The camera bar of an inspection robot is an aluminium tube, open at the top. Close it, and hold a small Ethernet switch inside.

Datum: the tube's top end z = 0, back face y = 0, centreline x = 0. The tube is 60 wide and 45 deep, with 2.5 walls and 5 mm corners. Screw ports 9 wide run down its side walls and reach in to x = ±17.5, centred at y = 14 and 35. The back wall has countersunk holes for M3 screws at x = ±15, z = -72.

The switch is 32 wide, 14 deep and 60 high, and weighs 30 g. Its leads come from below. The bar slides along a column that stands 4 mm in front of it and is taller than the lowered bar, so nothing may project forward. People see this end at eye level. There is no load beyond handling. 150 a year.

A hollow end with a long tongue, at 150 a year, suits nylon powder printing. PA12 is filled and painted to match the tube.

The cap continues the tube's outline and rises 32 mm. Its back edge is rounded to 32 mm, while the front stays straight and flush, because the column is only 4 mm away. The walls are 2.5 mm, and 1.5 mm along the edges rounded to 5 mm, where the inside corners are square.

The tongue runs down inside the back wall to z = -80, past the screw holes. It is 42 mm wide and 6.5 mm thick. The space between back wall and ports is 7 mm, and the tongue's edges reach behind the ports. At 7 mm thick they would have only 0.1 mm free there, and a print can be 0.3 mm off, so the cap might not go in. At 6.5 mm they have 0.6 mm free. Heat-set M3 inserts go into two 4 mm holes. Above them the tongue offers a flat for the switch, which is glued on and then lies between the ports with 1.5 mm free on each side, its sockets facing down.

A short lip behind the front wall keeps that edge in line, so two screws are enough.

The part in OpenSCAD (millimetres):

```openscad
// Bar top cap. Here the tube's top end is at z = 1166 and its back face at y = -235.

$fn = 96;
eps = 0.01;

INSERT_D = 4;
BAR_HALF = 30;
BAR_Y = [-235, -190];
BAR_Z = [216, 1166];
BAR_R = 5;
BAR_WALL = 2.5;
BAR_END_R = [28, 32];
BAR_CAP_SCREWS = [[15, 1094], [-15, 1094]];
PRINT_WALL = 2.5;
TONGUE_T = 6.5;  // the tube's screw ports leave 7

inside = BAR_Y[0] + BAR_WALL;
top = BAR_Z[1];

// A block between limits.
module block(x, y, z) {
    translate([x[0], y[0], z[0]])
        cube([x[1] - x[0], y[1] - y[0], z[1] - z[0]]);
}

module rounded(size, r) {
    offset(r = r) offset(delta = -r) square(size, center = true);
}

// A disc across the bar, its rims rounded.
module barrel(r) {
    rotate([0, 90, 0])
        rotate_extrude()
            intersection() {
                rounded([2 * r, 2 * BAR_HALF], BAR_R);
                translate([0, -BAR_HALF - 1]) square([r + 1, 2 * BAR_HALF + 2]);
            }
}

// The bar's front face and sides, running on past its back.
module bar_front(height) {
    depth = BAR_Y[1] - BAR_Y[0] + 2 * BAR_R;
    translate([0, BAR_Y[1] - depth / 2, 0])
        linear_extrude(height)
            rounded([2 * BAR_HALF, depth], BAR_R);
}

// The hollow of the rounded end, drawn in y, z from the centre of its arc.
module hollow(r, front) {
    intersection() {
        union() {
            circle(r);
            square([front, r]);
        }
        translate([-r, -eps]) square([r + front, r + eps]);
    }
}

// The rounded end of the bar, from z up.
module bar_end(z, r) {
    centre = BAR_Y[0] + r;
    inner = r - PRINT_WALL;
    difference() {
        intersection() {
            hull()
                for (y = [centre, BAR_Y[1]])
                    translate([0, y, z]) barrel(r);
            translate([0, 0, z]) bar_front(r + 1);
        }
        translate([0, centre, z])
            rotate([90, 0, 90])
                linear_extrude(2 * (BAR_HALF - PRINT_WALL), center = true)
                    hollow(inner, BAR_Y[1] - PRINT_WALL - centre);
    }
}

difference() {
    union() {
        bar_end(top, BAR_END_R[1]);
        // tongue for the two screws and the Ethernet switch
        block([-21, 21], [inside, inside + TONGUE_T], [BAR_CAP_SCREWS[0][1] - 8, top + 2]);
        block([-21, 21], [inside - 1, inside + TONGUE_T], [top, top + 9]);
        block([-15, 15], [BAR_Y[1] - BAR_WALL - 3, BAR_Y[1] - BAR_WALL - 0.3], [top - 8, top + 1]);
        block([-15, 15], [BAR_Y[1] - BAR_WALL - 3, BAR_Y[1] - 1], [top, top + 9]);
    }
    for (p = BAR_CAP_SCREWS)
        translate([p[0], inside - eps, p[1]])
            rotate([-90, 0, 0])
                cylinder(d = INSERT_D, h = 7 + eps);
}
```
